Design the body of a drone's removable battery. It holds 30 cells, 18.4 mm across and 65 mm long: six groups in series, each of five in parallel. Plus ends alternate up and down from group to group. Strips 0.3 mm thick are spot-welded to both ends, so both must stay open until separate 1.2 mm covers close them.

The datum is the underside of the lower cover. The pack slides forward into a bay 120 mm wide and 77 mm high, between a front lip and rear latches 96.6 mm apart. The space behind is free for a hand. A monitoring board, 84 x 22 mm and 4.5 mm high with its parts, is screwed down 68.3 mm up, above the cells, through two holes 78 mm apart on its long centreline. The lower cover has four 5.6 mm pegs, 39 mm apart across the pack and 56.1 mm along it, centred on the pack. Thin sense leads rise from the lower strips to the board. Two 4 mm leads and one 3 mm lead leave at the rear through grommets for 6 mm holes.

The full pack weighs 1.6 kg and sees 4 g in a landing. Groups must not touch each other, air has to reach the cells, and gas must get out. 60 a year.

Both ends must be open for welding, so the case is a sleeve with a cell holder near each end. Sintering in PA12 makes sleeve, holders and handle in one piece, which a mould could not do without splitting it.

Each holder is 5 mm thick, with thirty 18.7 mm bores that leave 0.15 mm round each cell for glue. Within a group the bores touch, since those cells share a voltage. Between groups stands 0.8 mm of nylon. That gives 118.8 x 96.1 mm outside with 1.2 mm walls, 0.5 mm short of the latches.

Five slots, 46 x 8 mm, in front and rear line up with the gaps between groups, so air runs straight through. Above the cells, 8 mm of headroom takes board and leads, with narrow vents for gas. Two posts on the upper holder carry the board. Holes of 6.4 mm between the cells take the lower cover's pegs and the sense leads.

The gas vents serve only half the cells. A cell vents at its plus end, and three groups have theirs at the bottom, where the strips lie flat on the lower cover and leave the gas no room. The cover's designer is therefore asked for a 16 mm hole under each of those fifteen cells. The holes stay 2.7 mm clear of each other and of the pegs, and 1.4 mm inside the case's wall, so the case needs no change for them. Thin tape closes them from outside, and the gas lifts it off. It lies in grooves 19 mm wide and 0.2 mm deep, one to a group, so that it doesn't rub as the pack slides in. The bay's designer is asked to leave at least 40 mm² of each hole open below. Until the cover has its holes, gas can't get out from those fifteen cells, and no pack may be made.

The handle stands out 22 mm at the rear and leaves 18.5 mm for fingers. Its ends meet the wall level with the holders, so the pull goes into them and not into thin wall.

CAD program (build123d, mm):

```python
"""Battery case. An open sleeve with a cell holder at each end: every cell is glued in its own bore, and nylon parts the series groups. The strips are welded on before base and cap close it"""

import math
from build123d import *

CAGE_Z = 121.5
TRAY_T = 8
CELL_L = 65
SERIES = 6
PARALLEL = 5
CELL_BORE, GROUP_WALL, HOLDER_H, HOLDER_IN, HOLDER_SLOT, HOLDER_HOLE = 18.7, 0.8, 5, 0.8, 9, 6.4
CELL_STEP, GROUP_STEP = CELL_BORE, CELL_BORE + GROUP_WALL
CASE_WALL, HOLDER_RIM, CASE_CORNER, HEADROOM = 1.2, 1.3, 6, 8
STRIP_T = 0.3
CASE_W, CASE_L = (SERIES - 1) * GROUP_STEP + CELL_BORE + 2 * HOLDER_RIM, PARALLEL * CELL_STEP + 2 * HOLDER_RIM
CASE_H = CASE_WALL + 2 * STRIP_T + CELL_L + HEADROOM
PACK_Z = CAGE_Z + TRAY_T
HANDLE_OUT, HANDLE_W, HANDLE_T = 22, 8, 3.5
PACK_LEAD_X = 23
DATA_LEAD_X = 12
PACK_LEAD_D = 4
PACK_GROMMET, PACK_VENT, PACK_VENT_X = (6, PACK_LEAD_D, CASE_WALL, 8, 1), (20, 2), 38
CELL_VENT = (46, 8)  # before and behind each gap between the groups
CELLS_Z = PACK_Z + CASE_WALL + STRIP_T
STRIPS_TOP = CELLS_Z + CELL_L + STRIP_T
PROTECTION_POST = 5.5
PROTECTION_UP = 1.5
DOWN = (Align.CENTER, Align.CENTER, Align.MAX)
COLUMNS = [(k - (SERIES - 1) / 2) * GROUP_STEP for k in range(SERIES)]
ROWS = [(k - (PARALLEL - 1) / 2) * CELL_STEP for k in range(PARALLEL)]
BETWEEN_CELLS = [(x + GROUP_STEP / 2, y + CELL_STEP / 2) for x in COLUMNS[:-1] for y in ROWS[:-1]]
PROTECTION_Y = -1.5 * CELL_STEP
PACK_POSTS = [(side * 2 * GROUP_STEP, PROTECTION_Y) for side in (-1, 1)]
PACK_LEADS = (-PACK_LEAD_X, PACK_LEAD_X, DATA_LEAD_X)
PROTECTION_Z = STRIPS_TOP + PROTECTION_UP
PACK_LEAD_Z = STRIPS_TOP + 2.9

low, high = CELLS_Z - PACK_Z + HOLDER_IN, CELLS_Z - PACK_Z + CELL_L - HOLDER_IN
with BuildPart() as case:
    with BuildSketch(Plane.XY.offset(CASE_WALL)):
        RectangleRounded(CASE_W, CASE_L, CASE_CORNER)
        RectangleRounded(CASE_W - 2 * CASE_WALL, CASE_L - 2 * CASE_WALL, CASE_CORNER - CASE_WALL, mode=Mode.SUBTRACT)
    extrude(amount=CASE_H - CASE_WALL)
    with BuildSketch(Plane.XY.offset(low), Plane.XY.offset(high - HOLDER_H)):
        RectangleRounded(CASE_W, CASE_L, CASE_CORNER)
        with GridLocations(GROUP_STEP, 0, SERIES, 1):
            Rectangle(HOLDER_SLOT, ROWS[-1] - ROWS[0], mode=Mode.SUBTRACT)
        for y in ROWS:
            with Locations(*[(x, y) for x in COLUMNS]):
                Circle(CELL_BORE / 2, mode=Mode.SUBTRACT)
        with Locations(*[spot for spot in BETWEEN_CELLS if min(math.dist(spot, post) for post in PACK_POSTS) > 1]):
            Circle(HOLDER_HOLE / 2, mode=Mode.SUBTRACT)
    extrude(amount=HOLDER_H)
    with Locations(*[(x, y, PROTECTION_Z - PACK_Z) for x, y in PACK_POSTS]):
        Cylinder(PROTECTION_POST / 2, HOLDER_H, align=DOWN)
        Cylinder(0.9, 6, align=DOWN, mode=Mode.SUBTRACT)
    with BuildSketch(Plane.YZ):  # handle
        with Locations((CASE_L / 2, (low + high) / 2)):
            RectangleRounded(2 * HANDLE_OUT, high - low, 14)
            RectangleRounded(2 * (HANDLE_OUT - HANDLE_T), high - low - 2 * HOLDER_H, 12, mode=Mode.SUBTRACT)
            Rectangle(CASE_L, CASE_H, align=(Align.MIN, Align.CENTER), mode=Mode.INTERSECT)
    extrude(amount=HANDLE_W / 2, both=True)
    with BuildSketch(Plane.XZ.offset(-CASE_L / 2)):
        with Locations(*[(x, PACK_LEAD_Z - PACK_Z) for x in PACK_LEADS]):
            Circle(PACK_GROMMET[0] / 2)
    extrude(amount=CASE_WALL, mode=Mode.SUBTRACT)
    with BuildSketch(Plane.XZ):  # gas from the upper plus ends leaves above the cells, that from the lower ones needs holes in the base, and air runs from front to rear between the groups
        with Locations((-PACK_VENT_X, CASE_H - HEADROOM / 2), (PACK_VENT_X, CASE_H - HEADROOM / 2)):
            SlotOverall(*PACK_VENT)
        with Locations((0, (low + high) / 2)), GridLocations(GROUP_STEP, 0, SERIES - 1, 1):
            SlotOverall(*CELL_VENT, rotation=90)
    extrude(amount=CASE_L / 2, both=True, mode=Mode.SUBTRACT)

result = case.part
```
